- Forms the floor of a small compartment in a robot's head, where staff reach a modem without touching the electronics in front of it.
- Datum: the plane of four standoff tips, in line with the middle of the compartment's opening; y up, z rearward.
- Standoffs: M3 threads at (±45, 34) and (±45, -60).
- Opening in the rear housing: 162 x 84 mm, centred on the datum.
- Lid: held by two 2.9 x 9.5 mm thread-forming screws at (±72, 0). The 2.4 mm floors under their heads rest at z = 26.6 and need support there.
- Modem: 25 g, 64 x 26 x 11 mm, stuck on at (-8, 12). Its 3 mm lead goes forward to the computer.
- Side room: clear to x = ±100.
- Indoors; 600 a year.

The panel has to screen the opening and give the lid two firm points 26.6 mm up. One PC-ABS moulding does both. No board lies in front of it, as the nearest begins 8 mm above its top edge, but it covers the leads that run there. It doesn't catch what is dropped in: the compartment is open below the plate, and a loose screw falls to the bottom of the head. It must be taken out before the robot runs again.

The plate is 166 x 112 x 2.4 mm with rounded corners. It is wider and taller than the opening, and reaches down past the lower standoffs. Four 3.4 mm holes take the M3 screws.

Two posts rise to the lid's screw floors, so the lid's screws clamp against solid support. A post thick enough at its foot would leave a sink mark and cool slowly if it were solid. So it is cored from the front, which keeps its wall near 2.2 mm. It then narrows to about 6 mm, where an 11 mm deep hole of 2.3 mm takes the thread-forming screw. About 7 mm of the screw enters it, and about 5 mm bites, as the rest is its point.

Post and core taper for release. A 12 mm hole beside the modem lets its lead through to the computer.

The model, in CadQuery:

```python
"""Inner panel. The floor of the compartment under the lid.

Here z runs forward. The brief's datum lies at (0, -48, -64), and its x and z run the other way.
"""

import cadquery as cq

CLEAR = {3: 3.4, 4: 4.5, 5: 5.5, 6: 6.6, 8: 8.4, 10: 10.5}  # clearance holes
PILOT = 2.3  # for 2.9 thread-forming screws


def both(*points):
    """The points, each with its mirror image across the middle."""
    return [(s * p[0], *p[1:]) for p in points for s in (-1, 1)]


WELL_WALL = 2.4
BACK = ((230, -78), (30, -91), (-135, -119), (-255, -70))  # y, z down the middle of the back
LID_AT = (0, -48)
LID_SIZE = (170, 92, 10)
LID_SCREW_X = 72
INNER_PANEL_Z = -64
INNER_PANEL_T = 2.4
INNER_SCREWS = both((45, -14), (45, -108))


def lid_seat():
    return BACK[1][1] - 2


def turned(points):
    """A solid of revolution about z from points (r, z)."""
    return cq.Workplane("XZ").polyline(points).close().revolve(360, (0, 0, 0), (0, 1, 0))


z0, z1, top = INNER_PANEL_Z, INNER_PANEL_Z - INNER_PANEL_T, lid_seat() + WELL_WALL
panel = (
    cq.Workplane("XY", origin=(0, 0, z1))
    .moveTo(0, sum(y for _, y in INNER_SCREWS) / 4)
    .rect(LID_SIZE[0] - 4, 112)
    .extrude(INNER_PANEL_T)
    .edges("|Z")
    .fillet(10)
)

post = turned([(0, z1 + 1), (5.2, z1 + 1), (4.9, top + 12), (3.3, top + 9), (3.1, top), (0, top)])
bore = turned([(0, z0), (3, z0), (2.7, top + 13), (PILOT / 2, top + 11), (PILOT / 2, top), (0, top)])
for x, y in both((LID_SCREW_X, LID_AT[1])):  # posts for the lid
    panel = panel.union(post.translate((x, y, 0))).cut(bore.translate((x, y, 0)))

panel = (
    panel.copyWorkplane(cq.Workplane("XY", origin=(0, 0, z0)))
    .pushPoints(INNER_SCREWS)
    .hole(CLEAR[3])
    .moveTo(-50, LID_AT[1] + 12)
    .hole(12)
)

result = panel
```
